Door guides on a machine's sill must line up with doors that are already hanging, so the sill is set off from the bed by a packing piece at each of its nine screws. The nominal gap is 4 mm, between the bed beam's flat face and the sill's upright leg. Each M8 screw lies 45 mm above the floor; the leg ends 15 mm above the screw's axis, and the beam is flat from 10 to 90 mm above the floor. The fitter must be able to change the piece with the screw slackened but still in place. The screw clamps with about 10 kN. The floor gets wet when it is cleaned. The nominal thickness is needed 108 times a year.

Changing the piece without drawing the screw calls for an open slot, not a hole. I make a flat plate, 40 × 50 mm and 4 mm thick, with a 9 mm slot from its middle out through the lower edge. It drops over the M8 from above and hangs on it.

With the screw at its middle, the plate reaches 25 mm up. The sill's leg ends 15 mm up, so 10 mm stands proud for fingers or pliers. Its lower edge is 20 mm above the floor, on the flat of the beam.

About 1,340 mm² stays clamped between leg and beam beside the slot, so 10 kN presses with 7.5 MPa and the steel doesn't creep as a plastic packer might. S235 sheet is laser cut and tumbled, which takes off burrs that would falsify the thickness. Zinc plating protects it from the wet floor.

The model, in build123d:

```python
"""Sill shim, drawn lying flat. The origin is on the screw's axis, 45 above the floor, and y points up once it is fitted."""

import math
from build123d import *

DOOR_SET = 4
SHIM = (40, 50)
CLEARANCE = {3: 3.4, 4: 4.5, 5: 5.5, 6: 6.6, 8: 9, 10: 11, 12: 13.5, 16: 17.5}
PZ = (0, 0, 1)


def oblong(w, h, corner=0, middle=(0, 0)):
    with BuildSketch() as sketch:
        with Locations(middle):
            RectangleRounded(w, h, corner) if corner else Rectangle(w, h)
    return sketch.sketch


def lobes(*circles):
    """Circles (x, radius) on the x axis, joined by their tangents."""
    with BuildSketch() as sketch:
        for x, r in circles:
            with Locations((x, 0)):
                Circle(r)
        for (x0, r0), (x1, r1) in zip(circles, circles[1:]):
            s = (r0 - r1) / (x1 - x0)
            c = math.sqrt(1 - s * s)
            Polygon((x0 + r0 * s, -r0 * c), (x1 + r1 * s, -r1 * c), (x1 + r1 * s, r1 * c), (x0 + r0 * s, r0 * c), align=None)
    return sketch.sketch


with BuildPart() as part:
    extrude(oblong(*SHIM, 3), DOOR_SET)
    extrude(Rot(Z=-90) * lobes((0, CLEARANCE[8] / 2), (SHIM[1], CLEARANCE[8] / 2)), DOOR_SET, dir=PZ, mode=Mode.SUBTRACT)

result = part.part
```
